- Covers a spinning spray disc, so that liquid runs out between its vanes and not over them.
- Datum: the disc's axis, and the tops of its vanes as z 0.
- Disc: acetal, 94 mm across, with 24 vanes from radius 20 to 46. The lid turns with it and is never taken off.
- Fixed motor housing above: flat face at z 13.
- Liquid, up to 7 L/min, falls from a 7 mm hole in that face, 12 mm off the axis.
- The disc's hub, radius 6.5, rises to z 10.
- Speed: up to 12,000 rpm.
- Pesticides, fine grit, daily rinsing; 800 a year.

At 12,000 rpm the lid must be light, round and firmly joined. I mould it in acetal, like the disc, so that the two can be welded ultrasonically at the vanes' outer ends, with no screws to upset the balance. A flat rim would have no ridge to start the melt, so the weld would be uneven and the lid could come off at speed. The rim's underside therefore has a pointed ring at radius 42.5, 0.5 mm high and 1 mm wide at its foot, which melts where it crosses the vanes and lets the rim down onto them. Between the vanes it stays, and leaves 2 mm of their 2.5 mm height open.

Its flat rim runs from radius 39 to 47, level with the disc's edge, and lies on the outer 7 mm of the vanes. From there it rises as a cone to an eye of 17 mm radius at z 11. The feed hole reaches out to 12 + 3.5 = 15.5 mm, so the stream falls inside the eye with 1.5 mm to spare. The cone then gathers what splashes up, and spinning drives it outward and down into the vanes. A gap of 2 mm stays under the fixed housing.

The wall is about 2 to 2.5 mm. At the rim, spinning gives a hoop stress of 1,410 × 1,257² × 0.047² = 4.9 MPa, small for acetal. The plain ring comes out of a two-part tool.

CAD program (OpenSCAD, mm):

```openscad
// Disc lid. In this program the tops of the vanes lie at z -235.

$fn = 192;

ATOM_END = -222;
DISC_D = 94;
DISC_Z = -240;
DISC_T = 2.5;
VANE_H = 2.5;
LID_EYE = 17;
// the pointed ring that starts the weld: radius, height, width at its foot
MELT_R = 42.5;
MELT_H = 0.5;
MELT_W = 1;

LID_Z = DISC_Z + DISC_T + VANE_H;
LID_PROFILE = [
    [DISC_D / 2, LID_Z],
    [DISC_D / 2 - 0.1, LID_Z + 2],
    [DISC_D / 2 - 8, LID_Z + 2.5],
    [LID_EYE, ATOM_END - 2],
    [LID_EYE + 0.1, ATOM_END - 4.2],
    [DISC_D / 2 - 8, LID_Z],
    [MELT_R - MELT_W / 2, LID_Z],
    [MELT_R, LID_Z - MELT_H],
    [MELT_R + MELT_W / 2, LID_Z]
];

module disc_lid() {
    rotate_extrude()
        polygon(LID_PROFILE);
}

disc_lid();
```
